A spray bar over a sewer robot's auger carries three water nozzles. This is the body at its left end. The datum is where the nozzle's axis crosses the bar's.

- Inboard: the bar's pipe, 304, 28 mm outside and 23 mm inside, ends 37.5 mm from the datum and brings the water.
- Nozzle: square to the bar, G1/4 thread 11 mm long, sealing under a 22 mm hexagon.
- Outboard: an opening for flushing out sand, closed by an M20 × 1.5 plug with a 14 mm thread and a 25 mm head that seals on the face.
- Nothing may stand more than 55 mm outboard of the datum, plug included.
- Water at 150 bar; foul surroundings; 40 a year.

A length of 50 mm round bar does this with little work: 75 mm long, turned in 304 so that the pipe can be welded to its end face.

The bore is 18.5 mm right through. That is also the tapping size for M20 × 1.5, so the outboard end needs only a thread, 17 mm deep. With the plug's 4 mm head it ends 41.5 mm from the datum.

A round side gives a nozzle nothing to seal on. A flat 3.5 mm deep and 26 mm long makes a face about as wide as the 22 mm hexagon's corners. From there the G1/4 thread runs through 12 mm of wall into the bore, enough for the nozzle's 11 mm.

At the flat the wall is thinnest, radius 9.25 to 21.5 mm. At 15 MPa the hoop stress there is about 22 MPa, so strength isn't the limit; the fittings' faces are.

The model, in build123d:

```python
"""Left jet body."""

import math
from build123d import *

JET_BODY = (50, 75)
JET_FLAT, JET_INLET = (26, 3.5), 18  # length and depth of the nozzle's flat; the inlet, third of the holes below, is cut only in the body at the bar's other end
G_QUARTER = (13.2, 1.337)  # G1/4 pipe thread
PITCH = {3: 0.5, 5: 0.8, 6: 1, 8: 1.25, 10: 1.5, 12: 1.75, 16: 2}
X, Y, Z = Vector(1, 0, 0), Vector(0, 1, 0), Vector(0, 0, 1)
BASE = (Align.CENTER, Align.CENTER, Align.MIN)


def rounded(points, radius=0):
    """Edges along a line of points, with an arc at each inner corner; a corner given as (point, r) has a radius of its own."""
    spots = [(p if isinstance(p[0], Vector) else (Vector(p), radius)) if isinstance(p, tuple) else (p, radius) for p in points]
    edges, last = [], spots[0][0]
    for (a, _), (b, r), (c, _) in zip(spots, spots[1:], spots[2:]):
        u, v = (a - b).normalized(), (c - b).normalized()
        half = math.radians(u.get_angle(v)) / 2
        start, end = b + u * (r / math.tan(half)), b + v * (r / math.tan(half))
        if (start - last).length > 1e-6:
            edges.append(Edge.make_line(last, start))
        if r:
            edges.append(Edge.make_three_point_arc(start, b + (u + v).normalized() * (r / math.sin(half) - r), end))
        last = end
    return edges + ([Edge.make_line(last, spots[-1][0])] if (spots[-1][0] - last).length > 1e-6 else [])


def outline(*corners):
    """A face through corners (x, y) or (x, y, radius); the first is sharp."""
    spots = [(Vector(c[0], c[1]), c[2] if len(c) > 2 else 0) for c in corners]
    face = Face(Wire(rounded(spots + spots[:1])))
    return face if face.normal_at().Z > 0 else -face


def chamfered(profile):
    """Corners (r, z) or (r, z, chamfer) of a half section, as plain points."""
    points = []
    for k, (r, z, *c) in enumerate(profile):
        for other in (profile[k - 1], profile[(k + 1) % len(profile)]) if c else ():
            far = math.dist((r, z), other[:2])
            points.append((r + (other[0] - r) * c[0] / far, z + (other[1] - z) * c[0] / far))
        points += [] if c else [(r, z)]
    return points


def half_section(profile):
    return Plane.XZ * outline(*chamfered(profile))


def plain(at, along, d, depth):
    return {"at": tuple(at), "along": tuple(along), "d": d, "depth": depth}


def tapped(at, along, d, depth, pitch=None, drill=None):
    pitch = pitch or PITCH[d]
    return plain(at, along, round(d - pitch + 0.01, 1), drill or depth + 3 * pitch) | {"tap": d, "tap_depth": depth, "pitch": pitch}


def drill(spots):
    """Cuts drilled holes with their 118 degree points; a thread stands at its major diameter."""
    cutters = []
    for h in spots:
        r, thread = h["d"] / 2, [(h["tap"] / 2, 0), (h["tap"] / 2, h["tap_depth"]), (h["d"] / 2, h["tap_depth"])] if "tap" in h else [(h["d"] / 2, 0)]
        cutters.append(Plane(h["at"], z_dir=h["along"]) * Solid.revolve(half_section([(0, 0), *thread, (r, h["depth"]), (0, h["depth"] + 0.6 * r)]), 360, Axis.Z))
    add(cutters, mode=Mode.SUBTRACT)


def at(origin, z=Z, x=None):
    return (Plane(origin, x_dir=x, z_dir=z) if x else Plane(origin, z_dir=z)).location


JET_BODY_PROFILE = [(9.25, -JET_BODY[1] / 2), (JET_BODY[0] / 2, -JET_BODY[1] / 2, 1.5), (JET_BODY[0] / 2, JET_BODY[1] / 2, 1.5), (9.25, JET_BODY[1] / 2)]
JET_FACE = JET_BODY[0] / 2 - JET_FLAT[1]
JET_BODY_HOLES = [tapped((0, 0, JET_BODY[1] / 2), -Z, 20, 17, 1.5, 22), tapped((0, -JET_FACE, 0), Y, G_QUARTER[0], 18.5, G_QUARTER[1], 21), tapped((JET_FACE, 0, JET_INLET), -X, 16, 20, 1.5, 21)]


def jet_flats(spots):
    return [h for h in spots if h["along"][2] == 0]


LEFT_JET_HOLES = JET_BODY_HOLES[:2]
spots = LEFT_JET_HOLES

with BuildPart() as body:
    revolve(half_section(JET_BODY_PROFILE), Axis.Z)
    for h in jet_flats(spots):
        with Locations(at(h["at"], -Vector(h["along"]), Z)):
            Box(JET_FLAT[0], JET_BODY[0], 2 * JET_FLAT[1], align=BASE, mode=Mode.SUBTRACT)
    drill(spots)

result = body.part
```
